- One of two rings that seal a ball valve in a coolant line and let the ball turn by hand.
- Datum: the ball's centre, on the flow axis.
- Ball: 32 mm diameter, polished, bore 20 mm.
- Housing: bore 34 mm; a flat floor with a 20 mm passage lies 15 mm from the ball's centre.
- Behind the ring an O-ring, 29 x 2, must seal against that floor and press the ring on the ball.
- Full 10 bar on the shut ball; water-glycol to 60 °C.
- No grease can be renewed during its life.
- 2,000 a year.

With no fresh grease, the ring has to be slippery by itself and stand warm glycol: PTFE, turned from rod.

It is 33.9 mm outside, a close fit in the housing, with the 20 mm bore of the line. Its front is cut to the ball's own 16 mm radius, a band from 20 to 24 mm diameter. At 10 bar the shut ball presses with about 450 N on 137 mm² of projected band, or 3.3 MPa, which PTFE bears.

The back is turned down to 29 mm over the last 1.5 mm, where the O-ring sits. The ring's shoulder there lies 1.6 mm from the housing's floor, so the 2 mm cord is squeezed 20%. That seals the back and keeps the ring on the ball as it wears. A gap of 0.1 mm at the floor lets the ring move.

The part in CadQuery (millimetres):

```python
"""Ball seat. About the ball's centre."""

import cadquery as cq

FEED_BORE = 20
BALL_ROOM = 34
BALL_D = 32
SEAT_D = BALL_ROOM - 0.1
SEAT_BACK = 15
SEAT_FRONT = 10.6
SEAT_RING, SEAT_REBATE, SEAT_END = (29, 2), SEAT_BACK - 1.6, SEAT_BACK - 0.1  # a ring behind each seat seals it and presses it on the ball

seat = (
    cq.Workplane("XY", origin=(0, 0, SEAT_FRONT))
    .circle(SEAT_D / 2)
    .extrude(SEAT_REBATE - SEAT_FRONT)
    .faces(">Z")
    .workplane()
    .circle(SEAT_RING[0] / 2)
    .extrude(SEAT_END - SEAT_REBATE)
    .faces(">Z")
    .workplane()
    .hole(FEED_BORE)
    .cut(cq.Workplane("XY").sphere(BALL_D / 2))
)

result = seat
```
